Hinge pin for the joints of a robotic hand that is hired out and often repaired. There are 9 in a hand, 18,000 a year for left and right hands together.

The hardest place is a knuckle:
- The finger's fork is 14 mm wide outside, with ears 1.8 mm thick.
- Between them stands the knuckle, with two ears from 3.55 to 5.0 mm off the middle.
- All bores are 3.0 mm. The joint turns 90° and is greased once.
- The pin carries 350 N at rest, half at each side.
- It must not work loose, yet come out with hand tools.
- At each side no more than 0.8 mm may stand out from the fork.

A pressed pin would not come out easily, and a clip needs a groove and room outside. I use a headed pin closed by a small screw at the other end.

It is turned from 303 stainless. The shank is 2.96 mm across, for 0.04 mm of play, and 14 mm long, flush with the fork. The head is 4 mm across and 0.5 mm high, within the 0.8 mm allowed. The far end is tapped M1.6, 4.3 mm deep, for a screw with an equally flat head. Low-strength threadlocker, on threads free of grease, keeps the screw from working loose, and a screwdriver still undoes it. The pin turns freely in its bores, so the head has a 1.5 mm hexagon socket to hold it while the screw is tightened.

Each side carries 175 N. The finger's ear and the knuckle's are 1.8 mm apart, centre to centre, which bends the pin with about 320 N mm. At the tapped end the section modulus is 2.3 mm³, so the stress is 140 MPa, against a yield of about 240.

CAD program (FreeCAD, mm):

```python
"""Pivot pin, along z. The head's underside lies at z = 0, the middle of the joint at z = 7."""

import math

import FreeCAD as App
import Part
from FreeCAD import Vector

LEAD_IN = 0.3
SLIP = 0.04
BOND = 0.02
FINGER_W = 14
PIVOT_D = 3
HEAD_D, HEAD_T, PIN_TAP, KEY_AF, KEY_DEEP = 4, 0.5, 4.3, 1.5, 1.5

length = FINGER_W
r = (PIVOT_D - SLIP) / 2

head = Part.makeCylinder(HEAD_D / 2, HEAD_T, Vector(0, 0, -HEAD_T))
shank = Part.makeCylinder(r, length - LEAD_IN)
tip = Part.makeCone(r, r - LEAD_IN, LEAD_IN, Vector(0, 0, length - LEAD_IN))
pin = head.multiFuse([shank, tip]).removeSplitter()

hole = Part.makeCylinder(1.6 / 2, PIN_TAP, Vector(0, 0, length - PIN_TAP))

# a hexagon key to ISO 2936 holds the pin against its screw
key_r = (KEY_AF / 2 + BOND) / math.cos(math.pi / 6)
corners = [
    Vector(key_r * math.cos(i * math.pi / 3), key_r * math.sin(i * math.pi / 3), -HEAD_T)
    for i in range(6)
]
key = Part.Face(Part.makePolygon(corners + corners[:1])).extrude(Vector(0, 0, KEY_DEEP))

result = pin.cut(hole).cut(key)
Part.show(result)
```
